You're designing the bearing housing at the driven end of a belt slide. Datum: the shaft's axis, at the middle of the main belt. Sizes in mm.

- It bolts to an upright plate 32.5 behind the axis: M5 screws at ±15.5 across, ±11 up; 3 mm dowels at ±8 across, 22 below.
- Bearings 32 outside, 10 wide: 10.5 to 20.5 on the near side, 12 to 22 on the far side.
- Main belt leaves through the plate, 15 wide and 27.8 high over both runs.
- Near face at 24 carries a cover; far face at 21 carries a gearcase plate with a 38 bore that must centre on the shaft. Both use M4 screws on a 40 square.
- A tool passes 26.5 above the axis; a motor starts 40 in front of it.

The belt pulls up to 420 N toward the plate, and one bearing sees up to about 276 N. 1,000 a year.

Two things have to be true to the shaft: both bearings and the gearcase plate. One 32 mm bore from the near side holds both bearings, up to a 2 mm shoulder, with a circlip groove in front. Around its far end stands a spigot, 37.94 across and 3 long, that centres the plate in its 38 bore. The far bearing reaches 1 mm past the far face, into the spigot, whose wall there is still 3 mm.

It is a block of 6061-T6, 64 x 45 x 51, milled from bar. The loads are small for so much metal; the size comes from the 40 square of M4 threads around the bore. The top is 25.5 above the axis, 1 below the tool.

The belt's window is 19 x 33 and ends 3 mm short of the axis, so the bore stays closed toward the motor. The M5 threads are 11 deep and stop before the bore.

CAD program (build123d, mm):

```python
"""Drive housing."""

from build123d import *

PITCH = {3: 0.5, 4: 0.7, 5: 0.8, 6: 1}  # metric coarse
RUN_OUT = 3  # pitches of drilled hole under a blind thread
DOWEL_D, DOWEL_L = 3, 10  # ISO 2338
DOWEL_TIGHT = DOWEL_D - 0.03
DOWEL_IN = DOWEL_L / 2
EDGE = 0.4  # broken edges
LEAD_IN = 0.5
MAIN_FACE = 17
MAIN_FLANGE = 1.5
WINDOW_W, WINDOW_H, WINDOW_R, WINDOW_SHORT = 19, 33, 4.5, 3  # the belt's way into the bore; it ends short of the axis
BEARING_D = 32
BEARING_W = 10
SHIM_T = 0.5
COLLAR_L = 2
COLLAR_FROM = MAIN_FACE / 2 + MAIN_FLANGE
NEAR_IN, FAR_IN = COLLAR_FROM + SHIM_T, COLLAR_FROM + COLLAR_L  # the bearings' faces, from the belt's middle
NEAR_OUT, FAR_OUT = NEAR_IN + BEARING_W, FAR_IN + BEARING_W
SHOULDER_D = 27
BORE_GROOVE_D = 33.7
BORE_GROOVE_W = 1.3
IDLER_W = 48
HOUSING_BACK, HOUSING_FRONT, HOUSING_H, HOUSING_R = 32.5, 31.5, 51, 5  # from the drive shaft
HOUSING_NEAR, HOUSING_FAR = -IDLER_W / 2, 21
HOUSING_SCREWS = [(y, z) for y in (-15.5, 15.5) for z in (-11, 11)]  # about the shaft
HOUSING_DOWELS = [(y, -22) for y in (-8, 8)]
HOUSING_DEEP = 11
SPIGOT_D, SPIGOT_L, SPIGOT_PLAY = 38, 3, 0.06
SQUARE, SQUARE_DEEP = 40, 9.5  # M4 holes in both sides of the housing
X = Vector(1, 0, 0)
Y = Vector(0, 1, 0)
SIDES = (-1, 1)
RISING = (Align.CENTER, Align.CENTER, Align.MIN)
SQUARE_HOLES = [(a * SQUARE / 2, b * SQUARE / 2) for a in SIDES for b in SIDES]


def at_x(x, pattern):
    return [(x, y, z) for y, z in pattern]


def at_y(y, pattern):
    return [(x, y, z) for x, z in pattern]


def facing(points, way):
    return [Plane(point, z_dir=way).location for point in points]


def drill(points, way, d, depth):
    with Locations(*facing(points, way)):
        Cylinder(d / 2, depth, align=RISING, mode=Mode.SUBTRACT)


def tap(points, way, m, depth):
    """A blind thread, with the drilled hole under it."""
    drill(points, way, m, depth)
    drill(points, way, m - PITCH[m], depth + RUN_OUT * PITCH[m])


def lead_in(points, way, d):
    with Locations(*facing(points, way)):
        Cone(d / 2 + LEAD_IN, d / 2, LEAD_IN, align=RISING, mode=Mode.SUBTRACT)


def outline(corners):
    """A face in a sketch of its own from corners (u, v) or (u, v, radius)."""
    with BuildSketch() as shape:
        Polygon(*[c[:2] for c in corners], align=None)
        for u, v, r in [c for c in corners if len(c) > 2]:
            fillet(shape.vertices().sort_by_distance((u, v, 0))[0], r)
    return shape.sketch


def break_edges(part, axis):
    ends = part.faces().filter_by(axis).sort_by(axis)
    chamfer(ends[0].outer_wire().edges() + ends[-1].outer_wire().edges(), EDGE)


def across(y):
    """The plane of x and z at y; it extrudes toward -y."""
    return Plane.XZ.offset(-y)


def housing_outline():
    h = HOUSING_H / 2
    return [(-HOUSING_BACK, -h), (HOUSING_FRONT, -h, HOUSING_R), (HOUSING_FRONT, h, HOUSING_R), (-HOUSING_BACK, h)]


def bearing_bore(x, z):
    """Seats for two 6201 bearings: they go in from the near side up to a shoulder, and a DIN 472 ring closes the bore."""
    mouth = [(x, HOUSING_NEAR, z)]
    drill(mouth, Y, SHOULDER_D, IDLER_W)
    drill(mouth, Y, BEARING_D, FAR_OUT - HOUSING_NEAR)
    drill([(x, -NEAR_OUT, z)], -Y, BORE_GROOVE_D, BORE_GROOVE_W)
    lead_in(mouth, Y, BEARING_D)


with BuildPart() as housing:
    with BuildSketch(across(HOUSING_FAR)):
        add(outline(housing_outline()))
    extrude(amount=HOUSING_FAR - HOUSING_NEAR)
    break_edges(housing, Axis.Y)
    with BuildSketch(across(HOUSING_FAR)):
        Circle((SPIGOT_D - SPIGOT_PLAY) / 2)
    extrude(amount=-SPIGOT_L)
    chamfer(housing.faces().sort_by(Axis.Y)[-1].edges(), EDGE)
    bearing_bore(0, 0)
    with BuildSketch(Plane.YZ.offset(-WINDOW_SHORT)):
        RectangleRounded(WINDOW_W, WINDOW_H, WINDOW_R)
    extrude(amount=-HOUSING_BACK, mode=Mode.SUBTRACT)
    tap(at_x(-HOUSING_BACK, HOUSING_SCREWS), X, 5, HOUSING_DEEP)
    drill(at_x(-HOUSING_BACK, HOUSING_DOWELS), X, DOWEL_TIGHT, DOWEL_IN + 1)
    tap(at_y(HOUSING_NEAR, SQUARE_HOLES), Y, 4, SQUARE_DEEP)
    tap(at_y(HOUSING_FAR, SQUARE_HOLES), -Y, 4, SQUARE_DEEP + 1)

result = housing.part
```
